Stiffener that runs level across the back of a water-jacketed vacuum chamber.

- The back is 710 wide and closed by a 304L sheet, 5 thick, with water at up to 2.5 bar behind it. The sheet is tied to the inner wall along upright lines at the middle and 200 to each side.
- Three of these parts stand 200 apart in height.
- Two upright ribs, 5 thick and 40 deep, are already on the sheet at ±200 from the middle. Each has a notch half its depth, open outward, at every crossing.
- Under the lowest part a tube passes, its top 6.5 below the part's centre line.
- Ribs along the chamber's two sides are already on too. At the same three heights their ends stand 40 past the back, with 710 between them, and this part goes in there.
- Finished by pickling with the chamber; 75 a year.

Water pressure bulges the sheet between its ties. A rib on edge resists that best for its weight, so this is a flat strip, 706 long, 40 deep and 5 thick, cut by laser from 304L plate.

The uprights are already in place, so this rib must go on from outside. It has two slots in the edge that faces the sheet, at ±200, each 5.2 wide and 20.1 deep. They drop into the uprights' notches, and both ribs end flush at 40. The extra 0.2 in width lets the rib slide on over laser-cut edges.

The slots halve the section, but they lie on the lines where the sheet is tied to the inner wall, so the rib isn't alone there. At 5 thick, the lowest rib clears the tube by 4.

The gap between the side ribs is 710, so a rib of that length has no play, and jams if the welded shell comes out any narrower. At 706 this one has 2 free at each end, and still goes in if the gap is up to 4 too narrow, shared evenly between the two sides.

CAD program (build123d, mm):

```python
"""Back cross rib."""

import math
from build123d import *

CUT = Mode.SUBTRACT
SHELL_W = 710
END_PLAY = 2  # at each end, toward the side ribs
RIB_H, RIB_T, RIB_PITCH, RIB_PLAY = 40, 5, 200, 0.2
SPINE_YS = [k * RIB_PITCH for k in (-1, 0, 1)]


def span(size):
    return -size / 2, size / 2


RIB_SLOT = (RIB_T + RIB_PLAY, RIB_H + RIB_PLAY)  # about the rib's edge, so that it reaches half way in
xs = span(SHELL_W - 2 * END_PLAY)
ys = (0, RIB_H)
t = RIB_T
holes = []
windows = [(y, 0, *RIB_SLOT) for y in SPINE_YS[::2]]
slots = ()

with BuildPart() as piece:
    with BuildSketch():
        with Locations((xs[0], ys[0])):
            Rectangle(xs[1] - xs[0], ys[1] - ys[0], align=Align.MIN)
        for x, y, d in holes:
            with Locations((x, y)):
                Circle(d / 2, mode=CUT)
        for x, y, length, width in windows:
            with Locations((x, y)):
                Rectangle(length, width, mode=CUT)
        for x, y, length, width in slots:
            with Locations((x, y)):
                SlotOverall(length, width, rotation=math.degrees(math.atan2(y, x)), mode=CUT)
    extrude(amount=t)

result = piece.part
```
